The gripper's lines plug in inside the rear end of the hollow lower arm. Your part holds two air unions with M14 threads and one M12 signal socket there, and takes the push when a hose is plugged in by hand from below.

Measure inward from the inner face of the arm's end cover, and down from the arm's top. Three cable grommets in the underside are centred 30 mm in, at y = 0 and ±31 mm. The service opening around them runs from 13 to 98 mm in and is 96 mm wide; a plate closes it, 80 mm down. The arm's floor is 72 mm down. Inside width is 113 mm near the top and 122 mm from 31.5 mm down. A moving belt pulley begins 57 mm in; with the plate on, guard its belt from fingers and hoses at the grommets. Fixing: two M4 screws through the end cover, 34 mm down, at y = ±30 mm. Make it for 400 robots a year.

Lines should run straight from the grommets to their connectors, so I put a shelf above them, with two 14.3 mm holes and one 12.3 mm hole on the same centres. Its top is 48 mm below the arm's top, which leaves room underneath for the nuts and threads.

The bracket is 2 mm DC01 steel, laser-cut, bent twice and zinc plated. Steel of this thickness holds clinch nuts, so the two screws can be driven from outside the end cover with nobody holding a nut inside.

One edge of the shelf bends up against the end cover for the screws. The other bends down, 44 mm in from the cover, as a skirt between the grommets and the belt. It ends 70.5 mm down, just above the floor. Over the service opening that alone would leave 9.5 mm above the closing plate. That is too little for a 12 mm test finger, but a slack 6 mm hose could still slip under, or squeeze through the 6 mm at each side of a skirt and shelf 110 mm wide. So skirt and shelf are 116 mm wide, and the skirt has a tongue in the middle, 90 mm wide, that reaches into the service opening, down to 77 mm. The edge at the cover keeps the full width past its bend, so that no corner is open there, and from 36 mm down upward it is 110 mm wide, which passes the arm's narrowest inside width with 1.5 mm on each side. No gap round skirt and shelf is wide enough for a hose: they are 3 mm at most; the bracket goes in 6 mm high, and is lowered once the tongue is past the floor's edge.

CAD program (build123d, mm):

```python
"""Tool line bracket. Holds the hand's air unions and signal socket over the grommets; its skirt keeps fingers and hoses off the belt.
x = 56 is the inner face of the arm's end cover, and x falls going inward; z = 0 is the arm's top"""

from typing import NamedTuple
from build123d import *

STANDING = (Align.CENTER, Align.CENTER, Align.MIN)
PITCH = {3: 0.5, 4: 0.7, 5: 0.8, 6: 1, 8: 1.25}
SHEET, SHEET_R = 2, 1  # steel brackets: thickness, inside bend radius
SLOT_TRAVEL = 3  # between the centres of a slot's ends; this part has no slots
CLINCH_HOLE = {3: 4.2, 4: 5.4}


class Holes(NamedTuple):
    """A pattern of like holes: their mouths, the way that face looks, and how they are made."""
    name: str
    at: list
    out: tuple
    kind: str  # drill, ream, tap or slot
    d: float
    depth: float
    blind: bool = False
    sink: tuple = ()  # counterbore (diameter, depth), or countersink (diameter,)
    tip: float = 0.18  # the drill's point, in diameters


def nut_holes(name, at, out, m, t=SHEET):
    """For clinch nuts in the back of a sheet."""
    return Holes(name, at, out, "drill", CLINCH_HOLE[m], t)


def on(z, points):
    return [(x, y, z) for x, y in points]


def grid(xs, ys):
    return [(x, y) for x in xs for y in ys]


def both(size, middle=0):
    return (middle - size, middle + size)


def outline(corners):
    """A sketch through corners (x, y) or (x, y, radius)."""
    if sum(a[0] * b[1] - b[0] * a[1] for a, b in zip(corners, corners[1:] + corners[:1])) < 0:
        corners = corners[::-1]
    with BuildSketch() as sketch:
        Polygon(*[c[:2] for c in corners], align=None)
        for r in sorted({c[2] for c in corners if len(c) > 2 and c[2]}):
            fillet([sketch.vertices().sort_by_distance((c[0], c[1], 0))[0] for c in corners if len(c) > 2 and c[2] == r], r)
    return sketch.sketch


def slab(corners, z0, z1, mode=Mode.ADD, plane=Plane.XY):
    extrude(plane.offset(z0) * outline(corners), amount=z1 - z0, mode=mode)


def disc(d, z0, z1, at=((0, 0),), mode=Mode.ADD):
    with Locations(*on(z0, at)):
        Cylinder(d / 2, z1 - z0, align=STANDING, mode=mode)


def chamfered(profile):
    """A turned section, (diameter, z) or (diameter, z, chamfer), as plain (radius, z) points."""
    profile = [p for p, before in zip(profile, profile[-1:] + profile) if p != before]
    points, plain = [Vector(p[0] / 2, p[1]) for p in profile], []
    for k, p in enumerate(profile):
        sides = (points[k - 1], points[(k + 1) % len(points)])
        plain += [points[k] + (q - points[k]).normalized() * p[2] for q in sides] if len(p) > 2 else [points[k]]
    return [(p.X, p.Y) for p in plain]


def strip(path, t, r):
    """The section of a bent strip whose metal lies left of the path; a third number is that bend's own radius."""
    points = [Vector(p[0], p[1]) for p in path]
    ways = [(b - a).normalized() for a, b in zip(points, points[1:])]
    near, far = [], []
    for k, p in enumerate(points):
        a, b = ways[max(k - 1, 0)], ways[min(k, len(ways) - 1)]
        q = p + Vector(-a.Y - b.Y, a.X + b.X) * (t / (1 + a.dot(b)))
        inner, turn = path[k][2] if len(path[k]) > 2 else r, a.cross(b).Z
        radii = (0, 0) if abs(turn) < 1e-9 else (inner + t, inner) if turn > 0 else (inner, inner + t)
        near.append((p.X, p.Y, radii[0]))
        far.append((q.X, q.Y, radii[1]))
    return near + far[::-1]


def tap_drill(h):
    """Diameter and depth of the hole that is drilled first."""
    if h.kind == "tap":
        return h.d - PITCH[h.d], h.depth + 2.5 * PITCH[h.d]
    return (h.d - 0.2, h.depth + 1) if h.kind == "ream" else (h.d, h.depth)


def pierce(*patterns):
    for h in patterns:
        mouths = [Plane(p, z_dir=h.out) for p in h.at]
        if h.kind == "slot":
            extrude([m.location * f for m in mouths for f in slot_face(h.d).faces()], amount=-h.depth, mode=Mode.SUBTRACT)
            continue
        core, deep = tap_drill(h)
        mouth = [(h.d, 0)] if not h.sink else [(h.sink[0], 0), (h.d, (h.d - h.sink[0]) / 2)] if len(h.sink) == 1 else [(h.sink[0], 0), (h.sink[0], -h.sink[1]), (h.d, -h.sink[1])]
        pilot = [(core, -h.depth), (core, -deep)] if h.kind != "drill" else []
        floor = pilot + [(0, -deep - h.tip * core)] if h.blind else [(0, -h.depth)]
        section = outline(chamfered([(0, 0), *mouth, (h.d, -h.depth), *floor]))
        cutter = Solid.revolve((Plane.XZ * section).face(), 360, Axis.Z)
        with Locations(*mouths):
            add(cutter, mode=Mode.SUBTRACT)


def slot_face(width):
    with BuildSketch() as slot:
        SlotCenterToCenter(SLOT_TRAVEL, width)
    return slot.sketch


UNION_D = 14
HAND_SOCKET_D = 12
ARM_H = 80
ARM_DECK = 8
FLOOR = ARM_DECK - ARM_H
TOOL_SHELF_Z, GROMMET_X, GROMMET_PITCH = -48, 26, 31
TOOL_BRACKET_SCREWS = grid(both(30), [TOOL_SHELF_Z + 14])
ARM2_X = (-219, 56)
GROMMETS = grid([GROMMET_X], (-GROMMET_PITCH, 0, GROMMET_PITCH))
TOOL_BRACKET_NUTS = nut_holes("bracket screws", [(ARM2_X[1], y, z) for y, z in TOOL_BRACKET_SCREWS], (1, 0, 0), 4)

low, skirt, foot = TOOL_SHELF_Z - SHEET, GROMMET_X - 14, FLOOR + 1.5
tongue, step = 3 - ARM_H, TOOL_SHELF_Z + 12  # the tongue ends 3 above the closing plate; above the step the edge at the cover is narrower, as the arm is
half = [(45, tongue), (45, foot), (58, foot), (58, step), (55, step), (55, 0)]  # half the outline along the arm: tongue, skirt and shelf, edge at the cover
with BuildPart() as bracket:
    slab(strip([(skirt, tongue), (skirt, low), (ARM2_X[1], low), (ARM2_X[1], TOOL_BRACKET_SCREWS[0][1] + 8)], SHEET, SHEET_R), *both(58), plane=Plane.XZ)
    slab(half + [(-y, z) for y, z in half[::-1]], 0, ARM2_X[1], Mode.INTERSECT, Plane.YZ)
    disc(UNION_D + 0.3, low, TOOL_SHELF_Z, GROMMETS[::2], Mode.SUBTRACT)
    disc(HAND_SOCKET_D + 0.3, low, TOOL_SHELF_Z, GROMMETS[1:2], Mode.SUBTRACT)
    pierce(TOOL_BRACKET_NUTS)

result = bracket.part
```
